This block joins two flat drive links to the single ball-jointed rod end that pushes them, once per finger of a gripper. The links stand upright with their inner faces 25 mm apart; each is 9 mm wide and 2 mm thick, and has a 3.4 mm screw hole, whose axis is the datum, and a 2 mm dowel hole 2.3 mm to the side and 2.9 mm below it. The rod end comes from below, midway between the links. Its flat face, 7 mm across, lies 5 mm below the datum and has an M3 thread 10 mm deep. It pushes up with up to 285 N, and the links must stay parallel. Each gripper has three fingers, which makes 180 blocks a year.

The push comes up in the middle and leaves at both ends, so the part is a short beam: 25 mm long to fit between the links, 9 mm wide like them, and 10 mm high.

- A 3.4 mm hole runs down the middle, with a 6 mm counterbore 3.2 mm deep, so an M3 screw holds the rod end with its head sunk. Grip presses the rod end's face against the block and doesn't load that screw.
- Half the load on each link bends the middle with 142 N × 13.5 mm = 1.9 N m. With the hole and the counterbore taken out, that is about 31 MPa, easy for 6061.
- Each end has an M3 thread, 7 mm deep, and a 1.98 mm hole for a pressed dowel. One screw alone would let the link turn on it.

Both ends are milled in one set-up with the middle hole, so that the links come out parallel; the end holes are drilled in a jig, and the two for the dowels are then reamed to 1.98 mm.

The model, in CadQuery:

```python
"""Cross block. y is up; z runs along the axis of the links' screws, from midway between the links."""

import math
import cadquery as cq

CLEAR = {2: 2.4, 2.5: 2.9, 3: 3.4, 4: 4.5, 5: 5.5, 6: 6.6}  # clearance holes, ISO 273
THREAD_PITCH = {2: 0.4, 2.5: 0.45, 3: 0.5, 4: 0.7, 5: 0.8, 6: 1}
PRESS = 0.02
PLATE_T = 2
PLATE_GAP = 1
CORE_W = 13
DRIVE_W = 9
BLOCK_H = 10
BLOCK_DOWEL = (-2.3, -2.9)
BLOCK_THREAD, BLOCK_HEAD_D, BLOCK_HEAD_DEPTH = 7, 6, 3.2
DOWEL_D = 2
DOWEL_DEPTH = 4.5
FIRST_LAYER = CORE_W / 2
LEVER_LAYER = FIRST_LAYER + PLATE_T + PLATE_GAP
DRIVE_LAYER = LEVER_LAYER + PLATE_T + PLATE_GAP


def tap_depths(size, thread):
    """Depth of the tap and of the drill, for that length of full thread."""
    return thread, thread + 2 * THREAD_PITCH[size]


def bored(at, d, depth):
    """One blind hole from a point down along z, ending in the drill's point."""
    tip = depth + d / 2 / math.tan(math.radians(59))
    return (
        cq.Workplane("XZ", origin=at)
        .polyline([(0, 0), (d / 2, 0), (d / 2, -depth), (0, -tip)])
        .close()
        .revolve(360, (0, 0), (0, 1))
    )


def tapped(at, size, thread):
    drill = bored(at, size - THREAD_PITCH[size], tap_depths(size, thread)[1])
    return drill.union(cq.Workplane("XY", origin=at).circle(size / 2).extrude(-thread))


end_holes = tapped((0, 0, DRIVE_LAYER), 3, BLOCK_THREAD).union(
    bored((*BLOCK_DOWEL, DRIVE_LAYER), DOWEL_D - PRESS, DOWEL_DEPTH)
)

block = (
    cq.Workplane("XY")
    .box(DRIVE_W, BLOCK_H, 2 * DRIVE_LAYER)
    .faces(">Y")
    .workplane(origin=(0, 0, 0))
    .cboreHole(CLEAR[3], BLOCK_HEAD_D, BLOCK_HEAD_DEPTH)
    .cut(end_holes)
    .cut(end_holes.mirror("XY"))
)

result = block
```
